A fixed 2.0 mm steel pin carries a servo's slow intermediate gear, and its upper end pushes sideways with about 165 N at stall into a roof of glass-filled nylon. Taking the roof boss's lower face as zero, the pin reaches 1.7 mm up into it; the gear's top face turns at 188 rpm 0.2 mm below and mustn't rub on the nylon. Something must spread the load and take the gear's end thrust, within 1.9 mm of depth and a boss that tapers from 5.9 mm across at the roof to 5.7 mm at its lower face, 100,000 times a year.

Straight in the nylon, the pin would bear on about 1.35 mm of length once the chamfers are taken off: 165 / (2 x 1.35) = 61 MPa, enough to make moist nylon creep. A bush of 3.54 mm outside brings that to 165 / (3.5 x 1.6) = 29 MPa and leaves 1.1 to 1.2 mm of nylon round it.

It is 2.0 mm long in 1.9 mm of depth. It therefore stands 0.1 mm proud, and the gear runs against brass with 0.1 mm of end play.

Brass C360 is turned, reamed and parted off in one chucking with the thrust face outward, so that face is square to the bore. The bore is 2.01 mm, for a push fit on the pin. The outside is 0.04 mm over its 3.5 mm hole and holds by the press. Chamfers of 0.15 mm lead it in.

CAD program (build123d, mm):

```python
"""Pin bush. Origin: on the axis, in the thrust face, 0.1 mm below the boss's lower face; +z points up into the roof."""

from build123d import *

EDGE = 0.15  # chamfer of the turned blanks
BUSH_D, BUSH_L, BUSH_BORE, BUSH_PRESS = 3.5, 2.0, 2.01, 0.04  # spreads the pin's load in the nylon roof


def section(points):
    """A half section through (radius, z) points, to revolve about z."""
    with BuildSketch(Plane.XZ, mode=Mode.PRIVATE) as half:
        with BuildLine():
            Polyline(points, close=True)
        make_face()
    return half.sketch


# pressed into the roof boss; it carries the pin's upper end and is the gear's thrust face
r = (BUSH_D + BUSH_PRESS) / 2
with BuildPart() as bush:
    revolve(section([(BUSH_BORE / 2, BUSH_L), (r - EDGE, BUSH_L), (r, BUSH_L - EDGE), (r, EDGE), (r - EDGE, 0), (BUSH_BORE / 2 + EDGE, 0), (BUSH_BORE / 2, EDGE)]), Axis.Z)

result = bush.part
```
